One of the five controls on the side of the microscope head has to be told from the others by touch, through a sterile drape. Its position should be felt as well.

It goes on a rotary encoder. Heights are from the cover's flat outer face.
- Shaft: 6 mm, knurled, measuring 5.98 over the knurl, ending at 8 with a 0.4 chamfer.
- Fixing nut round the shaft: 10 across flats, 2 high.
- Nearest neighbour: a round cap, 56 across, centred 56.5 mm from the shaft. The control turns all the way round and must pass it.

Only fingers turn it. It must pull off without tools, so that the nut can be reached, and withstand disinfectant. Quantity: 300 a year.

A pointer shape answers both wishes: fingers find it among round knobs and feel which way it points. It is a 16 mm disc that tapers to a 7 mm tip, 19 mm from the shaft. Its far end sweeps a radius of 22.5 mm and passes the cap with 6 mm to spare.

The outline is not round, so I mill it from acetal, which resists disinfectant. A mould would hardly pay at 300 a year.

The bore is 6.05 mm and ends 8 mm above the cover, so the knurled shaft slides in with 0.07 mm of play, and an O-ring grips it. A press fit would be too tight to pull off by hand: a bore of 5.9 mm would grip the shaft by 0.08 mm over 4.6 mm, up to its chamfer. With acetal at 2800 MPa it would press with about 23 MPa, which at a friction of 0.2 takes 390 N on a smooth shaft. Even if the knurl's crests sank in and halved that, it would be far more than the 50 N or so that fingers manage on so small a knob. The O-ring, 6 x 1.5, is of EPDM, which withstands disinfectant too, and lies in a groove 8.4 mm across, from 4.5 to 6.5 mm above the cover. The shaft squeezes the ring's cord by a fifth, and the ring presses on it with about 19 N in all. At a friction of 0.5 to 1 the knob then comes off with 10 to 20 N, and turns the shaft with 30 to 60 N mm before it slips; the detents of so small an encoder ask about 20 N mm at most. Underneath, a recess 12.5 mm across, up to 3 mm above the cover, clears the nut's corners, which measure 11.5 mm. The knob stands 0.4 mm off the cover, so it does not rub; the bore's play of 0.07 mm over 4.6 mm lets its tip dip by 0.3 mm under a finger. Its top is at 9.5 mm.

Fingers press the sterile drape onto its rims at every turn, and a sharp milled edge can cut the film. So the top rim is rounded by 1 mm and the lower one by 0.3 mm.

CAD program (build123d, mm):

```python
"""Lever knob."""

import math
from functools import cache
from build123d import *

DRILL_TIP = 0.3
X, Y, Z = Vector(1, 0, 0), Vector(0, 1, 0), Vector(0, 0, 1)
CUT = Mode.SUBTRACT
PLANES = {"x": Plane.YZ, "y": Plane.XZ, "z": Plane.XY}
AXES = {"x": X, "y": Y, "z": Z}


def polar(r, angle):
    return r * math.cos(math.radians(angle)), r * math.sin(math.radians(angle))


def at(x, y, z, way=Z):
    """A place whose z points along way."""
    way = Vector(way).normalized()
    across = Y if abs(way.X) > 0.95 else X
    return Location(Plane((x, y, z), x_dir=across - way * across.dot(way), z_dir=way))


def poly(*corners):
    """A polygon; a third number rounds that corner."""
    points = [c[:2] for c in corners]
    turn = sum(a[0] * b[1] - a[1] * b[0] for a, b in zip(points, points[1:] + points[:1]))
    with BuildSketch() as s:
        Polygon(*(points if turn > 0 else points[::-1]), align=None)
        for corner in corners:
            if len(corner) > 2 and corner[2]:
                fillet(s.vertices().sort_by_distance((*corner[:2], 0))[0], corner[2])
    return s.sketch


def disc(d, x=0, y=0):
    with BuildSketch() as s:
        with Locations((x, y)):
            Circle(d / 2)
    return s.sketch


def lobe(a, b, width_a, width_b):
    """Two discs and their common tangents."""
    way = math.degrees(math.atan2(b[1] - a[1], b[0] - a[0]))
    lean = math.degrees(math.acos((width_a - width_b) / 2 / math.dist(a, b)))
    corners = [Vector(centre) + Vector(polar(width / 2, way + side * lean)) for centre, width, side in ((a, width_a, 1), (a, width_a, -1), (b, width_b, -1), (b, width_b, 1))]
    return disc(width_a, *a) + disc(width_b, *b) + poly(*[(v.X, v.Y) for v in corners])


def pad(sketch, start, end, axis="z", draft=0, mode=Mode.ADD):
    """Extrudes a sketch along an axis from start to end; with draft it narrows toward the end."""
    way = AXES[axis] * math.copysign(1, end - start)
    faces = [f.moved(Location(AXES[axis] * start) * PLANES[axis].location) for f in sketch.faces()]
    extrude([f if f.normal_at().dot(way) > 0 else -f for f in faces], abs(end - start), taper=draft, mode=mode)


def turned(*profile, mode=Mode.ADD):
    """Revolves (diameter, z) corners about z; a third number chamfers that corner, a negative one rounds it."""
    corners = [Vector(c[0] / 2, c[1]) for c in profile]
    points = []
    for k, (corner, given) in enumerate(zip(corners, profile)):
        size = given[2] if len(given) > 2 else 0
        if size > 0:
            points += [tuple(corner + (other - corner).normalized() * size)[:2] for other in (corners[k - 1], corners[(k + 1) % len(corners)])]
        else:
            points.append((corner.X, corner.Y, -size))
    revolve(Plane.XZ * poly(*points), Axis.Z, mode=mode)


def cut(tool, places):
    add([tool.moved(place) for place in places], mode=CUT)


def round_off(part, axis, end, radius):
    """Rounds the rim of the face at one end of an axis."""
    fillet(part.faces().sort_by(Axis((0, 0, 0), AXES[axis]))[end].outer_wire().edges(), radius)


@cache
def hole(d, depth, tip=False):
    with BuildPart() as p:
        turned((0, 0), (d, 0), (d, -depth), (0, -depth - DRILL_TIP * d * tip))
    return p.part


LEVER_KNOB = 19

with BuildPart() as p:
    pad(lobe((0, 0), (LEVER_KNOB, 0), 16, 7), 0.4, 9.5)
    round_off(p, "z", -1, 1)  # fingers press the sterile drape onto both rims
    round_off(p, "z", 0, 0.3)
    cut(hole(12.5, 3), [at(0, 0, 0, -Z)])
    cut(hole(6.05, 8), [at(0, 0, 0, -Z)])
    cut(hole(8.4, 2), [at(0, 0, 4.5, -Z)])  # for an EPDM O-ring 6 x 1.5, which grips the shaft

result = p.part
```
